- Job: back up the glued seam between the two halves of an aircraft's shell body, from inside, between one arm stub and the next.
- The halves are 1.8 mm polycarbonate and meet edge to edge on a flat plane.
- On that plane the inside of the hub has a radius of 125.2 mm. The stubs stand 60° apart, with an inside half-width of 17.7 at radius 235 that grows by 0.079 per mm toward the hub. The inside blend from stub to hub is 23.8 in radius.
- A metal socket fills each stub from radius 214 outward.
- Load: each arm carries 21 N of rotor thrust at radius 450, varying and vibrating.
- It is set in the open lower half before the upper one closes.
- 300 a year.

An edge-to-edge joint has only 1.8 mm of glue width. A strip 14 mm wide, centred on the seam, gives each half 7 mm of lap, almost four times as much.

The inside of the body curves in two directions where hub, blend and stub meet. A flat strip would not lie there. Powder-printed nylon takes the curve directly and needs no tool, which suits 300 a year.

The outer face follows the shell 0.15 mm off it, for the glue. The strip is 2.4 mm thick, somewhat more than the wall it bridges.

Each strip covers one 60° sector, along the facing walls of two neighbouring stubs and the hub between them, so six equal pieces line the seam. It is cut off at radius 211 about the hub's axis. Its ends lie beside the stub's axis, so they stop 3.6 to 3.9 mm short of the sockets' flat backs.

The part in CadQuery (millimetres):

```python
"""Lap strip. Bonded inside the seam from one stub to the next"""

import math
import cadquery as cq

ROTORS = 6
WALL = 1.8
FLANK = math.degrees(math.atan2(5, -4))  # heading of the straight part of the hub's profile, above the seam
HUB = [(94, -39, 0), (113, -33, 38), (124, -17, 70), (127, 0, 90), (116, 26, FLANK), (104, 41, FLANK), (96, 51, FLANK), (64, 76, 152), (0, 92, 180)]  # radius, height, heading
STUB_R, STUB_D, STUB_TAPER, STUB_BLEND = 235, 39, 4.5, 22
BOND = 0.15  # glue line on formed faces
LAP_W, LAP_T = 14, 2.4
SOCKET_BACK = -21


def polar(length, angle):
    return length * math.cos(math.radians(angle)), length * math.sin(math.radians(angle))


def stub_radius(r, wall=0):
    return STUB_D / 2 - wall + (STUB_R - r) * math.tan(math.radians(STUB_TAPER))


TURNS = [k * 360 / ROTORS for k in range(ROTORS)]


def rounded_body(rows, wall=0):
    """A smooth solid about z through (radius, height, heading) rows, or the room a wall further in."""
    points = [(r - polar(wall, heading)[1] * bool(r), z + polar(wall, heading)[0]) for r, z, heading in rows]
    return (
        cq.Workplane("XZ")
        .spline(points, tangents=[polar(1, row[2]) for row in rows], scale=False)
        .lineTo(0, points[0][1])
        .close()
        .revolve(360, (0, 0), (0, 1))
        .rotate((0, 0, 0), (0, 0, 1), -30)
    )


def stub_cone(wall=0, root=70):
    cone = cq.Solid.makeCone(stub_radius(root, wall), stub_radius(STUB_R, wall), STUB_R - root)
    return cq.Workplane(obj=cone).rotate((0, 0, 0), (0, 1, 0), 90).translate((root, 0, 0))


def hull(wall=0, stubs=ROTORS):
    """The hub with its blended stubs, or the room a wall further in."""
    star, cone = rounded_body(HUB, wall), stub_cone(wall)
    for turn in TURNS[:stubs]:
        star = star.union(cone.rotate((0, 0, 0), (0, 0, 1), turn))
    return star.edges("%BSPLINE").filter(lambda edge: edge.IsClosed()).fillet(STUB_BLEND + wall)


outside, inside = hull(WALL + BOND, 2), hull(WALL + BOND + LAP_T, 2)
reach = STUB_R + SOCKET_BACK - 3
strip = (
    cq.Workplane("XY")
    .cylinder(LAP_W, reach, angle=360 / ROTORS)
    .intersect(outside)
    .cut(inside)
)

result = strip
```
